Each rotor of a racing quadcopter stands on one of these. Datum: rotor axis, x outward, y toward the nearer end of the body, in mm.

- Motor on top: M3 screws from below in a cross, one pair 16 apart and the other 19; 8 clear for the shaft's end. Three 1.5 leads leave inboard and pass down at x = -18.5.
- Guard: an octagonal seat 29.2 across flats, one corner outward, open inboard.
- Body deck above, its edge at x = -72, with M3 screws at (-81.7, -2.7), (-79.8, -12.4) and (-77.2, 5.5).
- Beneath: a speed controller 23 x 11 at x = -56, and a 2.5 cable tie round the leads at x = -31.5.
- Left and right corners are mirror images; one part must serve both.
- Loads: 4.4 N upward at the axis; 25 N upward at (13.5, 6.5) in a hard landing.
- 12,000 a year.

A flat plate can be turned over, and that gives both hands from one part. I rout it from 3 mm phenolic laminate. Turning it over swaps the motor's 16 and 19 mm pairs, so the four screw holes are short slots that accept either.

The pad is an octagon 28.8 mm across flats, 0.2 mm clear of the guard on each side. The shank narrows to 16.6 mm behind the motor and widens to 22.6 mm toward the body, as the moment grows. The hardest-worked section is beside the two 18 mm slots that flank the speed controller: 25 N x 76 mm over 27.9 mm³ is 68 MPa, where phenolic bears about 100.

A window of 8.5 x 8 mm passes the motor's leads, and two small slots take the tie. The plate is strong enough but springy, and gives about 1.7 mm under full thrust.

The part in CadQuery (millimetres):

```python
"""Arm."""

import math
import cadquery as cq

MOTOR_X, MOTOR_Y = 104, 83
SWEEP = 13  # of each arm from the cross axis
ARM_T = 3
M3_HOLE = 3.2
OUTLINE_R = 3
ROOT_POST = (25, 62)
ROOT_SCREWS = [(29, 53), (27.5, 71)]  # each goes down through the body deck and the arm into a post beneath
ARM_SHANK = [(-16.5, 9), (-33, 8.3), (-46, 11.3), (-69, 11.3)]
ARM_ROOT = [(-80, 11.3), (-86, 3), (-86.5, -11), (-82, -18.5)]
ARM_PAD = 14.4  # from the axis to each flat of the octagonal pad
ARM_SLOT_X, ARM_SLOT_Y, ARM_SLOT_L, ARM_SLOT_W = -54.5, 6, 18, 2
TIE_X, TIE_Y, TIE_SLOT = -31.5, 3, (4.5, 2)
LEAD_WINDOW_X, LEAD_WINDOW = -18.5, (8.5, 8)
SHAFT_HOLE = 8  # clears the shaft's end and clip
MOUNT_NARROW, MOUNT_WIDE = 16, 19  # standard 16 x 19 mm M3 motor cross


def octagon(flat):
    """Corners of an octagon that points along x, without the inboard one."""
    r = flat / math.cos(math.pi / 8)
    return [(r * math.cos(k * math.pi / 4), r * math.sin(k * math.pi / 4)) for k in range(-3, 4)]


def on_arm(x, y):
    """A point of the rear left arm's root in the arm's own coordinates."""
    dx, dy, a = x - MOTOR_X, y - MOTOR_Y, math.radians(SWEEP)
    return dx * math.cos(a) + dy * math.sin(a), dy * math.cos(a) - dx * math.sin(a)


# the shank's last point is a corner on the -y side only; on +y the edge runs straight into the root
outline = octagon(ARM_PAD) + ARM_SHANK[:-1] + ARM_ROOT + [(x, -y) for x, y in reversed(ARM_SHANK)]
profile = cq.Sketch().polygon(outline + outline[:1]).vertices().fillet(OUTLINE_R)
lead_window = (
    cq.Workplane("XY")
    .center(LEAD_WINDOW_X, 0)
    .rect(*LEAD_WINDOW)
    .extrude(ARM_T)
    .edges("|Z")
    .fillet(2)
)

arm = (
    cq.Workplane("XY")
    .placeSketch(profile)
    .extrude(ARM_T)
    .pushPoints([(0, 0)])
    .circle(SHAFT_HOLE / 2)
    .cutThruAll()
    # four short slots take the motor's cross either way round
    .polarArray((MOUNT_NARROW + MOUNT_WIDE) / 4, 45, 360, 4)
    .slot2D((MOUNT_WIDE - MOUNT_NARROW) / 2 + M3_HOLE, M3_HOLE)
    .cutThruAll()
    .cut(lead_window)
    .pushPoints([(TIE_X, TIE_Y), (TIE_X, -TIE_Y)])
    .slot2D(*TIE_SLOT)
    .cutThruAll()
    .pushPoints([(ARM_SLOT_X, ARM_SLOT_Y), (ARM_SLOT_X, -ARM_SLOT_Y)])
    .slot2D(ARM_SLOT_L, ARM_SLOT_W)
    .cutThruAll()
    .pushPoints([on_arm(*p) for p in (ROOT_POST, *ROOT_SCREWS)])
    .circle(M3_HOLE / 2)
    .cutThruAll()
)

result = arm
```
